- Retains a 475 g battery in the open end of a drone's bay. It goes in and out by hand, with gloves and without tools.
- Datum: underside of the bay's floor, z up; x is measured backward from the battery's end face.
- Lower eye, through the floor lip: z 0 to 2.2, 12.5 mm wide, x −0.5 to 4.5.
- Upper eye: z 47.5 to 52.5, 6.5 mm wide, same x. A plate closes it at 52.5.
- The clip can only enter from below. Once it is in, a plug's grip lies 0.75 mm under the floor.
- The battery stands on the bay's floor and is 45 mm high. Foam at its front end pushes it toward the clip with 14 N; a tail-first wall hit pushes with about 500 N.
- 150 a year, damp and dust.

The battery's push should end in the two eyes and never in the catch. So the clip is a straight bar, 12 × 9 mm, that bears on both lips. A 6 mm tenon fills the upper eye. If each lip takes half the hit, the tenon sees 250 / (6 × 9) = 4.6 MPa in shear. Bending is worse. Spread evenly over the battery's height, the hit gives 500 × 45 / 8 = 2800 N mm near the middle, where the slots of the catch end and leave 9.2 mm of width: 2800 / (9.2 × 9² / 6) = 23 MPa, and sintered PA12 breaks at about 48. A bar 4.5 mm thick, to suit the eyes in the brief, would see 90 MPa; it could snap and let the battery out. The 9 mm bar doesn't enter those eyes, so the bay's designer is asked to take both back from x 4.5 to x 9, and the ends of the lips from x 9.5 to x 14, to keep 5 mm behind the eyes. Bending by a bulging pack is to be tested.

The catch only carries the clip's weight. Two slots, 1.4 mm wide and 22 mm long, free a 1.6 mm finger on each edge. Each finger has a barb that stands on the floor lip and overlaps it by 0.65 mm. Bending it by that much over about 19 mm strains it by 3 × 1.6 × 0.65 / (2 × 19²) = 0.4%, which sintered PA12 stands many times. It is built lying flat, so that the fingers bend along the layers.

The lower end is flush with the floor and clears the plug. The top is chamfered to find the upper eye.

The part in CadQuery (millimetres):

```python
"""Battery clip. Slides up through the bay's two lips, behind the pack; the barbs of its two fingers stand on the lower lip until they are pinched.

Here x runs forward and z up; the underside of the bay's floor is at z -54 and the battery's end face at x -123.2.
"""

import cadquery as cq

DECK_T = 3
UNDER = -DECK_T / 2
BAY_TO = 30
BAY_FLOOR = -54
BAY_WALL = 1.7
EAR_T = 5
BED_T = 2.2
CELL_L = 146
FOAM_FITTED = 5.5
CELL_TAIL = BAY_TO - BAY_WALL - FOAM_FITTED - CELL_L
CLIP_W = 12
CLIP_T = 9  # for bending, when a tail-first hit drives the battery against the bar; both eyes of the bay are to match
CLIP_TENON = 6
CLIP_PLAY = 0.25
CLIP_LEAD = 0.8
FINGER_L, FINGER_T, FINGER_GAP, BARB_RISE, BARB_L = 22, 1.6, 1.4, 0.9, 3.5

# the pack's push goes into both lips in shear, and none of it into the barbs
half, tenon, bed, top, shoulder = CLIP_W / 2, CLIP_TENON / 2, BAY_FLOOR + BED_T, UNDER - CLIP_PLAY, UNDER - EAR_T - CLIP_PLAY
side = [
    (half, BAY_FLOOR),
    (half, bed),
    (half + BARB_RISE, bed),
    (half + BARB_RISE, bed + 0.8),
    (half, bed + BARB_L),
    (half, shoulder - 2),
    (half - 2, shoulder),
    (tenon, shoulder),
    (tenon, top),
]
slots = (
    cq.Workplane("YZ", origin=(CELL_TAIL, 0, BAY_FLOOR))
    .rarray(CLIP_W - 2 * FINGER_T - FINGER_GAP, 1, 2, 1)
    .slot2D(2 * FINGER_L, FINGER_GAP, 90)
    .extrude(-CLIP_T)
)
clip = (
    cq.Workplane("YZ", origin=(CELL_TAIL, 0, 0))
    .polyline(side + [(-y, z) for y, z in side[::-1]])
    .close()
    .extrude(-CLIP_T)
    .cut(slots)
    .faces(">Z")
    .edges()
    .chamfer(CLIP_LEAD)
)

result = clip
```
